Inside a transformer tank, four flexible copper conductors are bolted to the inner ends of the 400 V bushings. The fitter reaches in over the windings, where a dropped nut could be lost. This part takes the bolts from below.

- The conductor's end is 50 mm wide and 10 mm thick, with 13.5 mm holes at 20 and 60 mm from its tip.
- The bushing's bar, also 10 mm thick, lies on top of it.
- Two M12 bolts come from above and reach 37 mm below the top of that bar.
- The part must already be held on the conductor when the bolts arrive.
- The 1,083 A pass directly between the two copper faces, not through this part.
- There is 50 mm of free height under the conductor.
- Surroundings: mineral oil, up to about 96 °C.
- Quantity: 800 a year, four in each transformer.

One plate with two tapped holes replaces two loose nuts. It is brazed under the conductor before the core goes into the tank, so the fitter handles only the bolts, from above.

The M12 threads are 40 mm apart, to match the holes at 20 and 60. The plate is 12 mm thick, one bolt diameter. The bolts pass 20 mm of copper and reach 37, so they run right through the plate and stand 5 mm out: every turn of thread is used.

It measures 70 × 40 mm. On the 50 mm conductor that leaves 5 mm of copper along each side for the braze to form a fillet.

Since it carries no current, it can be mild steel, which takes a stronger thread than soft copper. Flat bar needs only sawing, drilling and tapping. It stays bare because it lives under oil.

CAD program (build123d, mm):

```python
"""Run nut plate."""

from build123d import *

NUT_PLATE = (70, 40, 12)  # brazed under the end of each run, so that no loose nut is handled over the coils
BAR_END = (20, 60)
CUT = Mode.SUBTRACT
THROUGH = (-4000, 4000)
XY = Plane.XY
CENTRE = [(0, 0)]


def about(size, middle=0):
    return middle - size / 2, middle + size / 2


def mid(span):
    return (span[0] + span[1]) / 2


def grid(xs, ys):
    return [(x, y) for x in xs for y in ys]


def raise_sketch(sketch, span, plane, mode):
    extrude(plane.offset(min(span)) * sketch, abs(span[1] - span[0]), dir=plane.z_dir, mode=mode)


def block(xs, ys, zs, r=0, at=CENTRE, plane=XY, mode=Mode.ADD):
    with BuildSketch() as outline:
        with Locations(*[(x + mid(xs), y + mid(ys)) for x, y in at]):
            size = abs(xs[1] - xs[0]), abs(ys[1] - ys[0])
            RectangleRounded(*size, r) if r else Rectangle(*size)
    raise_sketch(outline.sketch, zs, plane, mode)


def rounds(d, span, at=CENTRE, plane=XY, mode=Mode.ADD):
    with BuildSketch() as circles:
        with Locations(*at):
            Circle(d / 2)
    raise_sketch(circles.sketch, span, plane, mode)


def holes(d, at=CENTRE, span=THROUGH, plane=XY):
    rounds(d, span, at, plane, CUT)


def flat(wide, high, thick, hole=0, at=CENTRE, r=0):
    """A plain plate or flat bar standing on z = 0."""
    with BuildPart() as plate:
        block(about(wide), about(high), (0, thick), r)
        if hole:
            holes(hole, at)
    return plate.part


result = flat(*NUT_PLATE, 12, grid(about(BAR_END[1] - BAR_END[0]), [0]))
```
